Each of a contactor's eight contact terminals, six main and two auxiliary, needs a conductor from the wire clamp to the place where the moving bridge lands. That makes 2.4 million a year, for 25 A each.

Distances run outward from the contactor's centre. A bought contact tip, 4 mm across, is welded on at 9.7 mm. An M3.5 x 0.6 clamp screw stands at 23 mm, with a wire of up to 6 mm2 on each side of it.

The part is pushed in from the end, into a plastic lane 9.7 mm wide and 2.1 mm high that narrows to 9.2 mm inside 16 mm. Under it runs a channel 6 mm wide and 1.8 mm deep, closed by a rib from 17.6 to 20 mm. After that a plastic key, 4 mm wide and from 15.6 to 17.6 mm, comes down through the part and has to hold it against an 80 N pull on the wire. Nothing live may reach beyond 31.5 mm, for finger safety.

The screw needs a good thread and the current a short, thick path. Brass C260, 2 mm thick, gives both. It is stamped in a progressive die and silver plated after the tip is welded on.

A collar drawn 1.5 mm deep and tapped makes 3.5 mm of thread, almost six turns, where the sheet alone has three. The collar is 5.5 mm across. It runs in the channel and meets the rib, which limits the depth of insertion.

Under the wires the contact is 9.5 mm wide. Toward the tip it tapers to a 5.8 mm tongue. A slot of 4.2 x 2.2 mm takes the key, which bears on its inner edge between the round corners, with 80 / (3.2 x 2) = 12.5 MPa. About 8.5 mm2 remains beside the slot, so 25 A gives 2.9 A/mm2. The outer end stops at 31.2 mm, with its corners cut.

CAD program (OpenSCAD, mm):

```openscad
// Fixed contact.

$fn = 96;

PLAY = 0.2;
TERMINAL_Y = 23;
CHANNEL_W = 6;
CHAMBER_Y = 13;
BARRIER_Y = [16.4, 17.6];
KEY_W = 4;
KEY_Y = [15.6, 17.6];
CONTACT_T = 2;
CONTACT_W = 9.5;
CONTACT_END = 31.2;
CONTACT_COLLAR = 1.5;
TIP_D = 4;
TIP_Y = 9.7;
BRIDGE_W = 5.8;
THREAD = [3.5, 0.6];

eps = 0.01;

// A drawn collar behind the sheet, tapped through.
module tapped_collar(y, d, thickness, height) {
    difference() {
        union() {
            children();
            translate([0, y, -height])
                cylinder(d = d + thickness, h = height + eps);
        }
        translate([0, y, -height - eps])
            cylinder(d = d, h = thickness + height + 2 * eps);
    }
}

nose = TIP_Y - TIP_D / 2 - 0.5;
tongue = BRIDGE_W / 2;
side = CONTACT_W / 2;
half = [
    [tongue, nose],
    [tongue, CHAMBER_Y],
    [side, (BARRIER_Y[0] + BARRIER_Y[1]) / 2],
    [side, CONTACT_END - 1],
    [CHANNEL_W / 2, CONTACT_END]
];

module contact() {
    linear_extrude(CONTACT_T)
        offset(r = 1) offset(delta = -1)    // outer corners
        offset(r = -1) offset(delta = 1)    // inner corners
            polygon(concat(
                half,
                [for (i = [len(half) - 1 : -1 : 0]) [-half[i][0], half[i][1]]]
            ));
}

// slot for the cover's key
module slot() {
    translate([0, (KEY_Y[0] + KEY_Y[1]) / 2, -eps])
        linear_extrude(CONTACT_T + 2 * eps)
            offset(r = 0.5) offset(delta = -0.5)
                square([KEY_W + PLAY, KEY_Y[1] - KEY_Y[0] + PLAY], center = true);
}

tapped_collar(TERMINAL_Y, THREAD[0], CONTACT_T, CONTACT_COLLAR)
    difference() {
        contact();
        slot();
    }
```
